A toddler's musical toy has a lit letter key in its side; 100,000 are needed a year. Heights are from the face of the circuit board behind it, positions from the axis of the key's contact dome.

- The dome's top is at 4 mm. It springs back by itself, closes after 0.9 mm, and must not be pushed more than 1.3 mm.
- The key comes through a triangular opening with corners at (-2, 14.5), (-10, -11) and (14, -3.5), radius 3 mm, made 0.3 mm larger all round. The sleeve round the opening ends at 3.8 mm; the toy's curved side lies at about 14 mm.
- The key must stay in when the toy is shaken, and stand proud even when pressed.
- A lamp on the board, 6.5 mm above the axis, has to light its face.
- The board is free for a stop at (0, -7.8) and (-1, 11.4), where the dome's silicone sheet has holes 2.6 mm across.

The key has to pass light, press a dome in the middle and stop by itself after 1.3 mm. I mould it in translucent ABS as a hollow cap with a 1.2 mm wall, which lets the lamp shine into it.

A stem, 2.6 mm across at its tip, reaches down to the dome at 4 mm. A flange 1 mm thick stands 1 mm out all round. The opening is only 0.3 mm larger than the cap, so 0.7 mm of flange stays behind the sleeve and keeps the key in.

Two feet, 1.5 mm across, end 1.3 mm above the board. They land 0.4 mm after the contact has closed, so a hard press goes into the board and not through the dome.

The face is a dome of 45 mm radius with its edge rounded 0.9 mm. Its middle stands about 3.5 mm over the side of the toy, so more than 2 mm still shows there when pressed. The lower corners ask for this height, since the toy's side bulges toward them: with a face 1 mm lower, a full press would sink it about 0.4 mm under the side at (-10, -11) and 0.1 mm at (14, -3.5). At this height about 0.5 mm still shows at the worse corner, inside the rounded edge. The mould parts under the flange, where the gate's mark is hidden.

CAD program (CadQuery, mm):

```python
"""Button A, in the toy's own frame: heights run along -y from the board's face at y = -24, and the dome's axis is at x = 2, z = 52."""

import math
import cadquery as cq

DRAFT = 0.7  # degrees, wherever no other is given
BODY_LUMPS = {
    "chest": (-34, 0, 42, 33, 35, 48, 33, 34, 2.3),
    "waist": (-4, 0, 40, 35, 37, 38, 39, 29, 2.6),
    "rump": (30, 0, 37, 49, 39, 41, 50, 29, 2.4),
    "neck": (-30, 0, 62, 34, 24, 32, 38, 19, 2.2),
}
BODY_BLEND = 3.5
BUTTON = [(0, 66.5, 3), (-8, 41, 3), (16, 48.5, 3)]
KEY = (2, 52)
FEET = [(2, 44.2), (1, 63.4)]
BUTTON_PROUD, BUTTON_CROWN_R, BUTTON_WALL = 2.8, 45, 1.2  # so proud that the lower corners still show when pressed
BUTTON_SEAT = 27.8
KEY_H = 4
KEY_TRAVEL = 1.3
FLANK_BOARD_AT = 24


def slope(depth, degrees=DRAFT):
    return abs(depth) * math.tan(math.radians(degrees))


def outline(by, w):
    """The button's outline moved outward, at depth w: lines with rounded corners."""
    spots = [cq.Vector(u, v) for u, v, _ in BUTTON]
    path = cq.Workplane("XZ", origin=(0, -w, 0))
    for k, (spot, (_, _, r)) in enumerate(zip(spots, BUTTON)):
        before = (spot - spots[k - 1]).normalized()
        after = (spots[(k + 1) % len(spots)] - spot).normalized()
        n0, n1 = cq.Vector(before.y, -before.x), cq.Vector(after.y, -after.x)
        centre = spot - (n0 + n1) * (r / (1 + n0.dot(n1)))
        start, crest, end = [centre + n * (r + by) for n in (n0, (n0 + n1).normalized(), n1)]
        path = path.lineTo(start.x, start.y) if k else path.moveTo(start.x, start.y)
        path = path.threePointArc((crest.x, crest.y), (end.x, end.y))
    return path.close()


def post(at, d, w0, w1, draft=DRAFT):
    """A round post or hole, d across at depth w0, narrowing by the draft toward w1."""
    end_r = d / 2 - math.copysign(slope(w1 - w0, abs(draft)), draft)
    return cq.Solid.makeCone(
        d / 2, end_r, abs(w1 - w0), cq.Vector(at[0], -w0, at[1]), cq.Vector(0, math.copysign(1, w0 - w1), 0)
    )


def in_body(x, y, z):
    """About how far a point lies outside the blended lumps."""
    total = 0
    for cx, cy, cz, front, back, side, top, bottom, full in BODY_LUMPS.values():
        along = x - cx
        rest = abs(along / (back if along > 0 else front)) ** full + abs((z - cz) / (top if z > cz else bottom)) ** full
        for across in {cy, -cy}:
            total += math.exp((1 - (rest + abs((y - across) / side) ** full) ** (1 / full)) * min(front, side, top, bottom) / BODY_BLEND)
    return -BODY_BLEND * math.log(total) + slope(y, 1.2)


def on_skin(x, z):
    """Where a line along -y from within meets the skin, and the skin's normal there."""
    near, far = 0, 100
    for _ in range(22):
        mid = (near + far) / 2
        near, far = (mid, far) if in_body(x, -mid, z) < 0 else (near, mid)
    y = -near
    normal = cq.Vector(
        in_body(x + 0.2, y, z) - in_body(x - 0.2, y, z),
        in_body(x, y + 0.2, z) - in_body(x, y - 0.2, z),
        in_body(x, y, z + 0.2) - in_body(x, y, z - 0.2),
    ).normalized()
    return cq.Vector(x, y, z), normal


def button_pad():
    """The middle of the button's face, and the skin's normal there."""
    x, z = [sum(p[k] for p in BUTTON) / len(BUTTON) for k in (0, 1)]
    spot, normal = on_skin(x, z)
    return spot + normal * BUTTON_PROUD, normal


def button_form(depth):
    top, normal = button_pad()
    w0, w1 = BUTTON_SEAT - 1 - depth, 48
    sides = cq.Solid.makeLoft(
        [outline(-depth, w0).val(), outline(-depth - slope(w1 - w0, 0.5), w1).val()], True
    )
    centre = top - normal * BUTTON_CROWN_R
    crown = cq.Workplane("XY", origin=centre.toTuple()).sphere(BUTTON_CROWN_R - depth)
    return cq.Workplane(obj=sides).intersect(crown)


# hollow, round the stem
room = (
    button_form(BUTTON_WALL)
    .cut(cq.Workplane(obj=post(KEY, 2.6, FLANK_BOARD_AT + KEY_H, 48, -0.5)))
    .faces("%SPHERE")
    .edges()
    .fillet(BUTTON_WALL / 2)
)

cap = button_form(0).faces("%SPHERE").edges().fillet(0.9)
cap = cap.union(outline(1, BUTTON_SEAT - 1).extrude(1))  # flange
cap = cap.cut(room)
for at in FEET:  # feet that land on the board
    cap = cap.union(cq.Workplane(obj=post(at, 1.5, BUTTON_SEAT - 1, FLANK_BOARD_AT + KEY_TRAVEL)))

result = cap
```
